A filter funnel's cup is held on its base by magnetic pull alone, so that it lifts off without a twist. We need the magnet: two go in the cup and two in the base.

- Room: ring-shaped pockets, 62 mm inside and 70 mm outside diameter, 8.7 mm deep. Each is divided in two, and in the cup the dividing ribs' faces stand 3.25 mm either side of the centre plane.
- The magnets are bedded in elastic adhesive, which needs about 0.5 mm at the sides, and are then sealed in.
- Upper and lower magnets face each other across 3.25 mm of plastic and air.
- All four together must pull at least 40 N, with the cup set down at any angle.
- Autoclave at 121 °C, many times.
- 20,000 a year.

The pull has to cross 3.25 mm, so the magnet must be strong for its size. Ferrite has about a third of the remanence of NdFeB, and pull goes with its square, so it would give roughly a tenth. I take NdFeB N35SH, which is good to 150 °C.

Each piece is nearly half a ring: 63 mm inside, 69 mm outside, 8.5 mm high, cut off 3.75 mm from the centre plane. That leaves 0.5 mm for adhesive at the sides and ends, and 0.2 mm in height. Long arcs use almost the whole ring, about 288 mm² of pole face each. Magnetised along the axis with the same pole up, they attract at any angle. I estimate 46 N for the set, to be tested.

The plain section can be pressed and sintered, then ground on both radii and both pole faces. The curved edges have 0.2 mm chamfers. Nickel plating protects the alloy, which corrodes.

CAD program (build123d, mm):

```python
"""Magnet."""

from build123d import *

MAGNET_R, MAGNET_H, MAGNET_GAP = 34.5, 8.5, 7.5
MAGNET_BORE_R = 31.5
MAGNET_EDGE = 0.2
stock = 0

with BuildPart() as magnet:
    with BuildSketch(Plane.XY.offset(-stock)):
        Circle(MAGNET_R + stock)
        Circle(MAGNET_BORE_R - stock, mode=Mode.SUBTRACT)
        split(bisect_by=Plane.YZ.offset(MAGNET_GAP / 2))
    extrude(amount=MAGNET_H + 2 * stock)
    chamfer(magnet.faces().filter_by(Axis.Z).edges().filter_by(GeomType.CIRCLE), MAGNET_EDGE + 2 * stock)

result = magnet.part
```
